- One of two upright plates in the bracket between a rock breaker's arm and its hammer.
- Datum: the centre of the hammer's pivot pin; x toward the second pin, y up.
- Two steel bosses, 100 mm outside, pass through the plate and are welded in: at (0, 0) for the pivot and (380, 0) for the tilt link.
- The plate stands on a steel floor at y = −180, which runs from x = −120 to 520.
- Load on this plate: up to 85 kN at the pivot and 79 kN at the link pin, in changing directions, with hammer shock.
- Outdoors, among falling stones.
- 120 a year.

Two pins and a floor define the piece, and a flat plate joins them directly. It is cut from 20 mm S355, with no bend and no machining, since the bosses are bored after welding.

The boss holes are 100.4 mm, so a turned boss drops in with just enough play for the weld. Round each pin the edge follows a 68 mm radius, which leaves 17.8 mm of plate outside the hole. In the worst direction, with no help from the boss, 85 kN on two such strips gives 85,000 / (2 × 17.8 × 20) = 119 MPa, a third of yield.

Between the pins the top edge sweeps down in a 300 mm radius to 45 mm above their line. It has no notch where a crack could start. The plate is still 225 mm high there. The foot is 516 mm long, 68 mm past each pin, and gives a long weld to the floor.

The part in FreeCAD (millimetres):

```python
"""Bracket side."""

import math
import FreeCAD as App
import Part
from FreeCAD import Vector

BRACKET_PITCH = 380
WELD_GAP = 0.4  # a cut hole is this much wider than the boss that is welded into it
LUG = 20  # plate of lugs, links, gussets and rails
BOSS = 100
LUG_RADIUS = 68
BRACKET_DROP = 180
HOLLOW_RADIUS = 300
HOLLOW_Y = 345  # centre of the hollow between the lugs


def polar(centre, radius, angle):
    return centre + Vector(radius * math.cos(angle), radius * math.sin(angle), 0)


def opposite(point):
    """The same point on the other half of the bracket."""
    return Vector(BRACKET_PITCH - point.x, point.y, point.z)


lug_centre = Vector(BRACKET_PITCH, 0, 0)
hollow_centre = Vector(BRACKET_PITCH / 2, HOLLOW_Y, 0)

# The straight between lug and hollow touches both circles, at this angle from the lug's centre
between = hollow_centre - lug_centre
touch = (math.atan2(between.y, between.x)
         + math.asin((LUG_RADIUS + HOLLOW_RADIUS) / between.Length) - math.pi / 2)

corner = Vector(BRACKET_PITCH + LUG_RADIUS, -BRACKET_DROP, 0)
lug_start = Vector(BRACKET_PITCH + LUG_RADIUS, 0, 0)
lug_middle = polar(lug_centre, LUG_RADIUS, touch / 2)
lug_end = polar(lug_centre, LUG_RADIUS, touch)
hollow_start = polar(hollow_centre, -HOLLOW_RADIUS, touch)
hollow_middle = hollow_centre - Vector(0, HOLLOW_RADIUS, 0)

shape = Part.Wire([edge.toShape() for edge in (
    Part.LineSegment(opposite(corner), corner),
    Part.LineSegment(corner, lug_start),
    Part.Arc(lug_start, lug_middle, lug_end),
    Part.LineSegment(lug_end, hollow_start),
    Part.Arc(hollow_start, hollow_middle, opposite(hollow_start)),
    Part.LineSegment(opposite(hollow_start), opposite(lug_end)),
    Part.Arc(opposite(lug_end), opposite(lug_middle), opposite(lug_start)),
    Part.LineSegment(opposite(lug_start), opposite(corner)),
)])

result = Part.Face(shape).extrude(Vector(0, 0, LUG))
for x in (0, BRACKET_PITCH):
    result = result.cut(Part.makeCylinder((BOSS + WELD_GAP) / 2, LUG + 2, Vector(x, 0, -1)))

Part.show(result)
```
